Three screw drives in each analyzer, two for syringes and one for the sampling probe, use the same moving part, which makes 6,000 a year. Its datum is the screw's axis in the seating face of the brass nut (x away from the rail, z along the screw towards the load, mm): the nut has a 22 mm flange, 3.5 thick, below that face, a 10.2 mm barrel through it and M3 screws at y ±8; the rail carriage's face lies at x −17, centred on z −13.5, with M3 holes 10 along and 15 across. Up to three M3 plunger tails at x 20, y 0 and ±15.5 push with 45 N together and must find their own centres within 0.4 mm, and a home sensor's slot, from x −18.5 to −10.5 and open beyond y 14, needs something to interrupt it.

Rail face and nut face stand square to each other, so the blank is a sawn length of extruded 6061-T6 angle. Milling then faces the shelf square to the foot and cuts both to thickness and outline.

The foot is 5.5 mm thick, which keeps 0.5 mm between it and the nut's flange. The shelf is 8 mm thick. With 45 N acting 20 mm from the screw, the moment is 900 N mm. At the nut's holes only 7.6 mm of width remains, and the stress there is 11 MPa, so the shelf is chosen for stiffness.

At its end the shelf widens to 38 mm, to take all three tails. Their holes are 3.8 mm, which lets an M3 tail move 0.4 mm each way and follow its own guide. A 2 mm blade left beside the foot reaches 5 mm into the sensor's slot, so no separate shutter has to be fitted.

The part in CadQuery (millimetres):

```python
"""Carrier. The brief's datum, the screw's axis in the nut's seating face, lies at x 27, y 0, z 32 here; the axes point the same ways."""

import cadquery as cq

CLEAR = {2: 2.4, 2.5: 2.9, 3: 3.4, 4: 4.8}

SCREW_X = 27
NUT_HOLES = 16
CARRIER_L, CARRIER_HALF, CARRIER_X, CARRIER_BASE, SHELF, SHELF_X, BLOCK_Z, WING = 40, 12, 10, 5.5, 8, 53, 18.5, (14, 24, 19, 2)
PLUNGER_X = 47
PLUNGER_Y = 15.5
FLOAT = 0.4
YOKE_X = 40
NUT_SCREWS = [(SCREW_X, y) for y in (-NUT_HOLES / 2, NUT_HOLES / 2)]
SHELF_SCREWS = [(PLUNGER_X, y) for y in (0, -PLUNGER_Y, PLUNGER_Y)]

base = cq.Workplane("XY", origin=(CARRIER_X, 0, 0)).box(
    CARRIER_BASE, 2 * CARRIER_HALF, CARRIER_L, centered=(False, True, False)
)
shelf = cq.Workplane("XY", origin=(CARRIER_X, 0, CARRIER_L - SHELF)).box(
    SHELF_X - CARRIER_X, 2 * CARRIER_HALF, SHELF, centered=(False, True, False)
)
yoke = cq.Workplane("XY", origin=(YOKE_X, 0, CARRIER_L - SHELF)).box(
    SHELF_X - YOKE_X, 2 * WING[2], SHELF, centered=(False, True, False)
)
# shutter for the home sensor
wing = cq.Workplane("XY", origin=(CARRIER_X, CARRIER_HALF, WING[0])).box(
    WING[3], WING[2] - CARRIER_HALF, WING[1] - WING[0], centered=False
)

block_face = cq.Workplane("YZ", origin=(CARRIER_X + CARRIER_BASE, 0, BLOCK_Z))
shelf_top = cq.Workplane("XY", origin=(0, 0, CARRIER_L))

carrier = base.union(shelf).union(yoke).union(wing)
carrier = carrier.copyWorkplane(block_face).rarray(15, 10, 2, 2).hole(CLEAR[3])
# a plunger follows its bush sideways; a wave washer keeps it on the shelf
carrier = carrier.copyWorkplane(shelf_top).pushPoints(SHELF_SCREWS).hole(3 + 2 * FLOAT)
carrier = carrier.copyWorkplane(shelf_top).pushPoints(NUT_SCREWS).hole(3)
carrier = carrier.copyWorkplane(shelf_top).pushPoints([(SCREW_X, 0)]).hole(10.4)

result = carrier
```
